Three battery cells, 46 g each, hang in an open-bottomed holder over the floor plate of a small robot car, and this part supports and cushions them from below when the car is bumped or somebody leans on it. From the holder's middle, the holder reaches 30 mm fore and aft and 38.5 mm to each side, 6 mm above the plate; four hexagon posts, 4.7 mm across flats, stand 36 mm fore and aft and 31 mm to each side, a bracket's foot ends 39.5 mm forward, a cable crosses 43.5 mm rearward, and the plate is at least 83 mm wide. It is dry indoors, and 2,000 are needed a year.

Soft support over a wide area means foam sheet, and the 6 mm gap gives its thickness. It keeps the cells from dropping out of their holder and separates them from the metal plate.

The pad is 79.5 x 81 mm, larger than the holder all round, so the holder's walls rest on it. In front it stops 0.5 mm short of the bracket's foot, and behind it leaves the cable free.

The four posts stand so near the ends that closed holes would leave little or no foam outside them. They are notches instead, 6.4 mm wide and open to the edge, with 0.5 mm round the posts' corners. The notches have R2.5 at their roots, so that the foam doesn't tear there.

One steel-rule die blanks the whole outline in a stroke. The pad is glued to the plate.

The part in OpenSCAD (millimetres):

```openscad
// Cell pad. x runs rearward and the holder's middle is at x = 80.5, y = 0; z runs up from the floor plate's top.

$fn = 96;

SIDES = [-1, 1];  // left, right
BASE_POSTS = [for (x = [44.5, 116.5], s = SIDES) [x, s * 31]];
CELL_PAD_X = [41.5, 121];
CELL_PAD_Y = 40;
CELL_PAD_T = 6;

function unit(v) = v / norm(v);
function xy(p) = [p[0], p[1]];
function reversed(list) = [for (i = [len(list) - 1 : -1 : 0]) list[i]];

// Arc of radius r in the square corner p, between its neighbours a and b.
function corner_arc(a, p, b, r) =
    let (u = unit(a - p), v = unit(b - p), steps = $fn / 4)
    [for (i = [0 : steps])
        let (t = 90 * i / steps)
        p + r * (u * (1 - sin(t)) + v * (1 - cos(t)))];

// A face through square corners [x, y, radius].
module outline(points) {
    n = len(points);
    polygon([
        for (i = [0 : n - 1])
            each corner_arc(xy(points[(i + n - 1) % n]), xy(points[i]),
                            xy(points[(i + 1) % n]), points[i][2])
    ]);
}

// Corners of one side, and their mirror image across the x axis.
function both_sides(half) =
    concat(half, [for (p = reversed(half)) [p[0], -p[1], p[2]]]);

// round the posts
function notch(edge, root, y) = [
    [edge, y - 3.2, 0.5],
    [root, y - 3.2, 2.5],
    [root, y + 3.2, 2.5],
    [edge, y + 3.2, 0.5]
];

function cell_pad_corners() =
    let (
        front = CELL_PAD_X[0],
        back = CELL_PAD_X[1],
        front_post = BASE_POSTS[0][0],
        back_post = BASE_POSTS[2][0],
        y = BASE_POSTS[1][1]
    )
    both_sides(concat(
        notch(front, front_post + 3.2, y),
        [[front, CELL_PAD_Y + 0.5, 4], [back, CELL_PAD_Y + 0.5, 4]],
        reversed(notch(back, back_post - 3.2, y))
    ));

linear_extrude(CELL_PAD_T)
    outline(cell_pad_corners());
```
